Each folding arm of a drone is bolted to a cast aluminium wall, 6.5 mm thick, from outside. Behind the wall there is no room to hold a spanner on a nut. This part provides the threads there, two to an arm.

- It lies flat against the wall's inner face.
- It takes two M6 screws, 26 mm apart.
- Midway between them a 5 mm spring pin comes through the wall and stands 5.5 mm out of its inner face. It can carry the part until the screws are in.
- The screws reach 11.5 mm beyond the wall's inner face.
- Load: the arm's 250 N·m puts up to 1.7 kN on each screw, besides its tightening.
- Wash water can get in.
- Needed: 160,000 a year.

Steel threads allow a short, strong bar, where aluminium would need more depth. I blank it from 6 mm S355, then drill and tap it. Six millimetres gives the M6 thread one diameter of engagement, and leaves 5.5 mm of screw beyond it, so every thread in the bar is used.

The outline is 38 × 11 mm with 5 mm corners. That leaves 2.5 mm of steel beside each thread and 3 mm at the ends. Since the bar is symmetrical, it can't be fitted the wrong way round.

The middle hole is 5 mm and grips the spring pin, which measures at least 5.4 mm when free. The bar therefore won't push on by hand. A finger holds it on the pin's chamfered tip while both screws are started from outside. They reach 6 mm past that tip, so, tightened by turns, they draw the bar home with no second tool.

At 160,000 a year a blanking die pays at once. The bars are tumbled, then zinc plated 8 µm thick against the damp.

CAD program (CadQuery, mm):

```python
"""Nut bar. Sits inside the wall on the spring pin, so that the arm's screws are driven from outside."""

import cadquery as cq

ROOT_BOLTS = [(y, z) for y in (-13, 13) for z in (-34, 34)]
ROOT_PIN_D = 5
NUT_BAR_T = 6

result = (
    cq.Workplane("XY")
    .box(38, 11, NUT_BAR_T, centered=(True, True, False))
    .edges("|Z")
    .fillet(5)
    .faces(">Z")
    .workplane()
    .pushPoints([(y, 0) for y, _ in ROOT_BOLTS[::2]])
    .hole(6)
    .faces(">Z")
    .workplane()
    .pushPoints([(0, 0)])
    .hole(ROOT_PIN_D)
)
```
